Each landing skid of our spraying drone is a 20 mm aluminium tube with open ends. Design the foot that closes an end and stands on the ground.

The last 159 mm of the tube are free; then comes a leg fitting that reaches 12.5 mm below the tube's axis. At rest, that fitting must not touch flat ground. In a hard landing one foot takes about 990 N. It scrapes over gravel and concrete, gets wet with spray chemicals, and lies in the sun. It must stay on by itself and yet come off by hand for replacement, without tools. Four go on each drone, 8,000 a year in all.

Rubber does three jobs here: it cushions, grips the ground and holds itself on the tube. EPDM stands up to weather and water-based chemicals.

The bore is 19.6 mm, so it stretches by 0.4 mm over the 20 mm tube and grips along 61 mm. No screw or glue is needed. A 5 mm end wall closes the tube and takes knocks from the front.

The ground diameter is 30 mm. That lifts the tube's axis to 15 mm and keeps the leg fitting 2.5 mm off flat ground at rest, with 5 mm of rubber under the tube. This full diameter runs for 22 mm near the end and carries two shallow grooves. Behind it the boot tapers to a wall of about 2.5 mm, which stretches more easily when it is pushed on.

The boot is 72 mm long. Over the last 6 mm, beyond the grip, the bore flares to 21.2 mm at the mouth, so the boot starts over the tube's end by hand. A plain mouth would be 0.4 mm narrower than the tube: its edge would butt against the tube's square end and have to be worked over it. The outside carries on at 24.4 mm there, which leaves 1.6 mm of rubber round the mouth.

It is pressed and cured in a mould split lengthwise, round a core pin.

The model, in OpenSCAD:

```openscad
// Boot.
// z points to the skid's middle from the tube's end.

$fn = 96;

SKID_Z = 15;
LEG_D = 20;
BOOT_L = 72;
BOOT_END = 5;

function unit(v) = v / norm(v);

// Arc points that round the corner p between a and b, for a counterclockwise outline.
function rounded(a, p, b, r, steps = 24) =
    let (
        u = unit(a - p),
        v = unit(b - p),
        half = acos(u * v) / 2,
        centre = p + unit(u + v) * r / sin(half),
        start = p + u * r / tan(half) - centre,
        from = atan2(start[1], start[0]),
        sweep = 180 - 2 * half
    )
    [for (i = [0 : steps])
        centre + r * [cos(from + sweep * i / steps), sin(from + sweep * i / steps)]];

function groove(z, r) = [[r, z - 0.8], [r - 0.8, z - 0.4], [r - 0.8, z + 0.4], [r, z + 0.8]];

module boot() {
    top = BOOT_L - BOOT_END;

    rotate_extrude()
        polygon([
            [0, -BOOT_END],
            each rounded([0, -BOOT_END], [13.5, -BOOT_END], [SKID_Z, 6], 4),
            [SKID_Z, 6],
            each groove(9, SKID_Z),
            each groove(24, SKID_Z),
            [SKID_Z, 28],
            [12.4, top - 12],
            [12.2, top - 8],
            each rounded([12.2, top - 8], [12.2, top], [LEG_D / 2 + 0.6, top], 1),
            // the mouth flares to start over the tube's end
            [LEG_D / 2 + 0.6, top],
            [LEG_D / 2 - 0.2, top - 6],
            [LEG_D / 2 - 0.2, 0],
            [0, 0]
        ]);
}

boot();
```
